Needed: the rear wall of a square vacuum chamber, 300 a year. Datum: its centre, seen from the front, x right and z up.

1. It closes a box 600 mm square inside and 608 mm outside, with 14 mm outer corner radii, against the box's rear edges, vacuum tight.
2. Full vacuum inside, 0.1 N/mm², at up to 250 °C, with water vapour and traces of ethanol.
3. Two stiffening channels, 60 mm wide, cross its outside at z ±107 and are fixed along both edges.
4. Tube fittings enter from outside: 20 mm spigots at (−246, 271) and (−257, −271), a 10 mm spigot at (−156, 283), and an 8 mm sensor tube at (245, −18.2). All are sealed in place.
5. Six M6 studs for heaters stand on the outside at x ±110, z 0 and ±214. They must not pierce the wall.
6. The inside is wiped clean.

Stainless 304 stands the vapours and welds tight to the box. The plate is 608 mm square with 14 mm corners, so it covers the box's ends and its edge follows their outside.

Thickness comes from the widest bay without support, from a channel's edge at 137 mm to the box's roof or floor at 300 mm. As a strip held at both edges, 4 mm gives 0.1 × 163² / (2 × 4²) = 83 MPa. With 3 mm it would be 148 MPa, above the hot yield of about 135 MPa.

The outline and four holes are laser cut. Holes are 0.2 mm over the spigots and 0.1 mm over the sensor tube: close enough to weld, loose enough to enter.

The laser also scribes a 9 mm ring, 0.3 mm deep, round each stud's place. The welder sets studs by eye inside the rings, without a template or a hole. The plate is polished and passivated after welding.

The model, in build123d:

```python
"""Chamber back, drawn lying flat about its centre: the brief's z is y here, the outside lies on z = 0 and the vacuum side on z = 4.

The places below are given as in the whole oven, where the plate's centre stands at z = 520."""

from build123d import *

RIGHT, LEFT, BACK, FRONT, UP, DOWN = (1, 0, 0), (-1, 0, 0), (0, 1, 0), (0, -1, 0), (0, 0, 1), (0, 0, -1)
BOTH = (-1, 1)
UNDER = (Align.CENTER, Align.CENTER, Align.MAX)
CUT = Mode.SUBTRACT


def facing(way, x, y, z, along=None):
    """A place at x, y, z whose own z points that way."""
    return Plane((x, y, z), x_dir=along or (BACK if way[0] else RIGHT), z_dir=way).location


def row(pitch, count):
    """So many places at this pitch, evenly about 0."""
    return [pitch * (k - (count - 1) / 2) for k in range(count)]


MID_Z, CHAMBER, CHAMBER_BACK, CHAMBER_R = 520, 600, 612, 10
WALL = 4
OUTER = CHAMBER / 2 + WALL
OUTER_BACK = CHAMBER_BACK + WALL
RIB_PITCH = 214
RIB_MID_Y = 312
SHELVES, SHELF_PITCH, FIRST_SHELF_Z = 7, 82.6, 260
HEATER_T = 3
CLAMP_T = 1.5
CLAMP_STUDS = 2
STUD_PITCH = 220
MARK_D, MARK_W, MARK_DEPTH = 9, 0.2, 0.3
VENT_X = -246
VACUUM_X = -66
GAUGE_X = (VENT_X + VACUUM_X) / 2
STUB_SPIGOT = 20
SMALL_SPIGOT = 10
SUCTION_X = -257
STUB_RISE = 271
GAUGE_RISE = 283
SHELF_PROBE_X = 245
SHELF_PROBE_GAP = 2
WELLS_APART = 40
WELL_D = 8
WELL_Y = 716
CHAMBER_BACK_AT = facing(FRONT, 0, OUTER_BACK, MID_Z)
SHELF_ZS = [FIRST_SHELF_Z + k * SHELF_PITCH for k in range(SHELVES)]
CHAMBER_STUBS = [facing(BACK, VENT_X, OUTER_BACK, MID_Z + STUB_RISE), facing(BACK, SUCTION_X, OUTER_BACK, MID_Z - STUB_RISE)]
GAUGE_STUB_AT = facing(BACK, GAUGE_X, OUTER_BACK, MID_Z + GAUGE_RISE)
WELL_X = OUTER + HEATER_T + CLAMP_T + WELL_D / 2
WELLS = [facing(BACK, x, WELL_Y, z) for x, z in ((WELL_X, MID_Z), (SHELF_PROBE_X, SHELF_ZS[SHELVES // 2] - SHELF_PROBE_GAP - WELL_D / 2),
                                                 *((-WELL_X, MID_Z + z) for z in row(WELLS_APART, 2)))]
BAYS = (RIB_PITCH, 0, -RIB_PITCH)
SIDE_HEATERS = [facing((s, 0, 0), s * OUTER, RIB_MID_Y + bay, MID_Z, UP) for s in BOTH for bay in BAYS]
ROOF_HEATERS = [facing(UP, 0, RIB_MID_Y + bay, MID_Z + OUTER) for bay in BAYS]
FLOOR_HEATERS = [facing(DOWN, 0, RIB_MID_Y + bay, MID_Z - OUTER) for bay in BAYS]
BACK_HEATERS = [facing(BACK, 0, OUTER_BACK, MID_Z + bay, LEFT) for bay in BAYS]
WIDE_HEATERS = SIDE_HEATERS + ROOF_HEATERS + FLOOR_HEATERS
HEATER_STUDS = [at * spot for at in WIDE_HEATERS + BACK_HEATERS for spot in GridLocations(STUD_PITCH, 0, CLAMP_STUDS, 1)]


def rod(d, z0, z1, mode=Mode.ADD, at=((0, 0),)):
    """Cylinders along z."""
    with Locations(*((x, y, (z0 + z1) / 2) for x, y in at)):
        Cylinder(d / 2, abs(z1 - z0), mode=mode)


def holes(screws, d, depth, piece_at=Location()):
    """A hole from each place down against its z, in the piece that stands at piece_at; here for the tube fittings."""
    with Locations(*(piece_at.inverse() * at for at in screws)):
        Cylinder(d / 2, depth, align=UNDER, mode=CUT)


def spots(piece_at, *places):
    """Where these places fall on the flat of the piece that stands at piece_at."""
    return [tuple((piece_at.inverse() * at).position)[:2] for at in places]


def slab(length, width, radius, z0, z1, mode=Mode.ADD, at=((0, 0),)):
    """Rectangles with round corners, from z0 to z1."""
    with BuildSketch(Plane.XY.offset(z0)) as sketch:
        with Locations(*at):
            RectangleRounded(length, width, radius)
    extrude(sketch.sketch, z1 - z0, mode=mode)


def stud_marks(piece_at):
    """A ring that the laser scribes round the place of each stud that holds a heater"""
    with Locations(*(piece_at.inverse() * at * Pos(Z=-MARK_DEPTH) for at in HEATER_STUDS)):
        add(make_washer(MARK_D - MARK_W, MARK_D + MARK_W, MARK_DEPTH), mode=CUT)


def make_washer(bore, outside, thick):
    with BuildPart() as part:
        rod(outside, 0, thick)
        Hole(bore / 2)
    return part.part


with BuildPart() as part:
    slab(2 * OUTER, 2 * OUTER, CHAMBER_R + WALL, 0, WALL)
    holes(CHAMBER_STUBS, STUB_SPIGOT + 0.2, WALL, CHAMBER_BACK_AT)
    holes([GAUGE_STUB_AT], SMALL_SPIGOT + 0.2, WALL, CHAMBER_BACK_AT)
    rod(WELL_D + 0.1, 0, WALL, CUT, spots(CHAMBER_BACK_AT, WELLS[1]))
    stud_marks(CHAMBER_BACK_AT)

result = part.part
```
